- Keeps a stage light's front lens and its barrel in the bezel, from behind.
- Datum: the beam's axis, and the barrel's rear face at z = 0; z forward.
- Barrel: 64 mm outside, with a light bore of 45 mm.
- Lens: 50 mm across, about 25 g, its flat rear face at z = 0. A foam washer before it pushes it back when squeezed from 2 to 1.4 mm.
- Three plastic posts, 6.3 mm across at their ends, which lie at z = 0, on 44 mm radius at 90, 210 and 330°, with holes for 2.9 mm tapping screws.
- A prism swings past behind, its face at z = −7.5; screw heads need 2.4 mm.
- The focus motor, 35 mm square with its middle on 39 mm radius at 270°, ends at z = −2.5. The prism motor's 5 mm shaft, on 45 mm radius at 148°, ends at z = −2.
- Stray light must not be thrown back, and the light bore must stay free.
- The head is shaken in transport and gets warm.
- 2,000 a year.

Barrel, lens and posts all end on one plane, so a flat plate can press on the three at once. I laser-cut it from 1 mm steel and blacken it against stray light.

The middle is a ring as wide as the barrel, 64 mm, with a 46 mm hole. The hole is 1 mm wider than the light bore, so it cuts off no light, and still holds the 50 mm lens by 2 mm all round. The foam takes up tolerances and keeps the steel from straining the glass.

Three arms, 10 mm wide, reach out to the posts, and the plate is open between them. Their 3.4 mm holes leave the 2.9 mm screws some play, as the bezel and not the clamp centres the barrel.

Plate and screw heads together stand 3.4 mm behind the barrel, which leaves 4.1 mm to the prism. The focus motor is nearer: its back lies 1.5 mm behind the ring, but well to the side of the screw heads. The prism motor's shaft ends behind the open space between two arms.

The part in FreeCAD (millimetres):

```python
"""Lens clamp. Here z = 0 is its rear face, 1 mm behind the barrel's; its front face, at z = 1, lies on the barrel."""

import math
import FreeCAD as App
import Part
from FreeCAD import Vector

M3_CLEAR = 3.4
BARREL_D = 64
BARREL_BORE = 45
CLAMP_R, CLAMP_T = 44, 1
ARM_W = 10


def polar(r, angle):
    return r * math.cos(math.radians(angle)), r * math.sin(math.radians(angle))


def holes(d, places):
    return [Part.makeCylinder(d / 2, CLAMP_T, Vector(x, y, 0)) for x, y in places]


CLAMP_SCREWS = [polar(CLAMP_R, 90 + 120 * k) for k in range(3)]

# One arm along +x, with a round end about its screw
w = ARM_W / 2
outline = Part.Wire([
    Part.makeLine(Vector(0, -w, 0), Vector(CLAMP_R, -w, 0)),
    Part.Arc(Vector(CLAMP_R, -w, 0), Vector(CLAMP_R + w, 0, 0), Vector(CLAMP_R, w, 0)).toShape(),
    Part.makeLine(Vector(CLAMP_R, w, 0), Vector(0, w, 0)),
    Part.makeLine(Vector(0, w, 0), Vector(0, -w, 0)),
])
arm = Part.Face(outline).extrude(Vector(0, 0, CLAMP_T))
arms = [arm.rotated(Vector(0, 0, 0), Vector(0, 0, 1), 90 + 120 * k) for k in range(3)]

# The ring's seam is turned to lie inside the first arm
ring = Part.makeCylinder(BARREL_D / 2, CLAMP_T).rotated(Vector(0, 0, 0), Vector(0, 0, 1), 90)
clamp = ring.multiFuse(arms).removeSplitter()
clamp = clamp.cut(Part.makeCylinder(BARREL_BORE / 2 + 0.5, CLAMP_T))
for hole in holes(M3_CLEAR, CLAMP_SCREWS):
    clamp = clamp.cut(hole)

result = clamp.removeSplitter()
Part.show(result)
```
